Each tooth of a twelve-tooth servo motor carries one coil, 720,000 a year in all. The stator opens into a straight strip for winding, which leaves 4 mm between full coils, and is closed into a ring afterwards. The tooth is 4.8 mm wide and 43.05 mm long, with 0.125 mm of film on each flank and a rounded saddle 0.8 mm high on each end; the wire has room from 18.03 to 24.37 mm from the shaft's axis beside the tooth and from 17.9 to 24.5 mm, between the insulator's cheeks, over its ends, up to a film 0.14 mm short of the plane at 15° to the tooth's middle, and 4.4 mm over each end of the stack, and both its ends go to 0.6 mm pins at the rear, 25.5 mm from the axis and 1.5 mm either side of the tooth's middle. Four coils in series must link at least 45 mWb from teeth that carry 0.26 mWb each, at a winding factor of 0.93, and carry 2.7 A continuously and 8.1 A at peak, with at most 0.4 ohm a coil when cold.

The flux linkage sets the turns: 45 / (4 x 0.26 x 0.93) = 46.5, so 47. I wind them in place from enamelled copper wire of 0.55 mm.

At a pitch of 0.6 mm, ten turns fill 6.3 mm of the tooth's length from shoe to yoke. Four layers of ten and one of seven make the coil. The fifth layer stops at seven because the slot narrows toward the shaft, and three more turns would cross its middle.

The mean turn is about 109 mm long, so the coil has 47 x 0.109 x 0.0172 / 0.238 = 0.37 ohm.

The layers nest beside the tooth, at 0.52 mm each, but cross over its ends, at 0.6 mm each. The end turns therefore rise 3.8 mm over the stack. Start and finish both come out at the rear, and each is wrapped one and a half times round its pin for soldering.

The part in CadQuery (millimetres):

```python
"""Coil."""

import math
import cadquery as cq

SHEET = 0.35
SHEETS = 123
STACK = SHEET * SHEETS
TOOTH_W = 4.8
SLOT_FLOOR = 24.5
FILM = 0.125
INSULATOR_FOOT = 0.8
TERMINAL_X = 25.5
TERMINAL_Y = 1.5
WIRE, ENAMEL, WIRE_PITCH, WIRE_BEND, LEAD_BEND = 0.55, 0.01, 0.6, 1, 0.6
WRAP_Z, WRAP_PITCH, WRAP_QUARTERS, LEAD_SLOPE = 3.8, 0.7, 6, 60
LAYER_SIDE, LAYER_END, CLIMB = 0.52, 0.6, 0.06  # layers nest beside the tooth and cross over its ends
LAYERS = [20, 20, 20, 20, 14]  # half turns: 47 turns in all
FIRST_TURN = (SLOT_FLOOR - FILM - WIRE_PITCH / 2 - 0.025, TOOTH_W / 2 + FILM + WIRE_PITCH / 2)


def polar(radius, degrees, across=0):
    a = math.radians(degrees)
    return radius * math.cos(a) - across * math.sin(a), radius * math.sin(a) + across * math.cos(a)


TERMINALS = [(TERMINAL_X, TERMINAL_Y), (TERMINAL_X, -TERMINAL_Y)]  # a coil's start and finish


def coil_legs():
    """(layer, x, y) of each pass of the wire through a slot; the layers run inward and outward in turn."""
    legs, x = [], FIRST_TURN[0]
    for layer, count in enumerate(LAYERS):
        for k in range(count):
            x += WIRE_PITCH / 2 * (1 if layer % 2 else -1) if k else 0
            legs.append((layer, x, (FIRST_TURN[1] + LAYER_SIDE * layer) * (-1) ** len(legs)))
    return legs


def coil_lines():
    """(point, way, radius of the next bend) of each line that the wire follows, from the start's terminal round the tooth to the finish's."""
    def wrap(terminal, quarters):
        return [(cq.Vector(*terminal, STACK + WRAP_Z - abs(k) * WRAP_PITCH / 4) + cq.Vector(polar(LEAD_BEND, 180 - 90 * k)), cq.Vector(polar(1, 90 - 90 * k)), LEAD_BEND) for k in quarters]

    legs, rearward, beside = coil_legs(), cq.Vector(0, 0, 1), TERMINAL_X - LEAD_BEND
    slope = math.radians(LEAD_SLOPE)
    lines = wrap(TERMINALS[0], range(-WRAP_QUARTERS, 1))
    lines += [(cq.Vector(beside, FIRST_TURN[1], STACK), rearward * -1, LEAD_BEND),
              (cq.Vector((beside + FIRST_TURN[0]) / 2, FIRST_TURN[1], STACK + INSULATOR_FOOT + 0.4), cq.Vector(-math.sin(slope), 0, -math.cos(slope)), LEAD_BEND)]
    for (layer, x, y), (onward, next_x, _) in zip(legs, legs[1:]):
        side, over = math.copysign(1, y), INSULATOR_FOOT + WIRE_PITCH / 2 + LAYER_END * (layer + onward) / 2
        climb = CLIMB * (onward - layer) * (1 if layer % 2 else -1)  # it climbs to the next layer against the cheek
        lines += [(cq.Vector(x, y, 0), rearward * -side, WIRE_BEND), (cq.Vector((x + next_x) / 2 + climb, 0, -over if side > 0 else STACK + over), cq.Vector(0, -side, 0), WIRE_BEND)]
    lines += [(cq.Vector(*legs[-1][1:], 0), rearward, LEAD_BEND), (cq.Vector(*legs[-1][1:], STACK + WRAP_Z), cq.Vector(1, 0, 0), LEAD_BEND)]
    return lines + wrap(TERMINALS[1], range(WRAP_QUARTERS + 1))


def coil_runs():
    """(start, end, way, radius of the next bend) of each straight; the wire steps sideways in the bends."""
    lines = coil_lines()
    runs, start = [], lines[0][0]
    for (a, way, radius), (b, onward, _) in zip(lines, lines[1:]):
        normal, setback = way.cross(onward), radius * math.tan(way.getAngle(onward) / 2)
        along = lambda other: (b - a).cross(other).dot(normal) / normal.dot(normal)
        runs.append((start, a + way * (along(onward) - setback), way, radius))
        start = b + onward * (along(way) + setback)
    return runs + [(start, start, *lines[-1][1:])]


runs = coil_runs()
wire = []
for (start, end, way, radius), (next_start, _, onward, _) in zip(runs, runs[1:]):
    if (end - start).Length > 1e-3:
        wire.append(cq.Edge.makeLine(start, end))
    handle = 4 / 3 * radius * math.tan(way.getAngle(onward) / 4)
    wire.append(cq.Edge.makeBezier([end, end + way * handle, next_start - onward * handle, next_start]))

result = (
    cq.Workplane(cq.Plane(origin=runs[0][0], normal=runs[0][2]))
    .circle(WIRE / 2 + ENAMEL)
    .sweep(cq.Wire.assembleEdges(wire), transition="transformed")
)
```
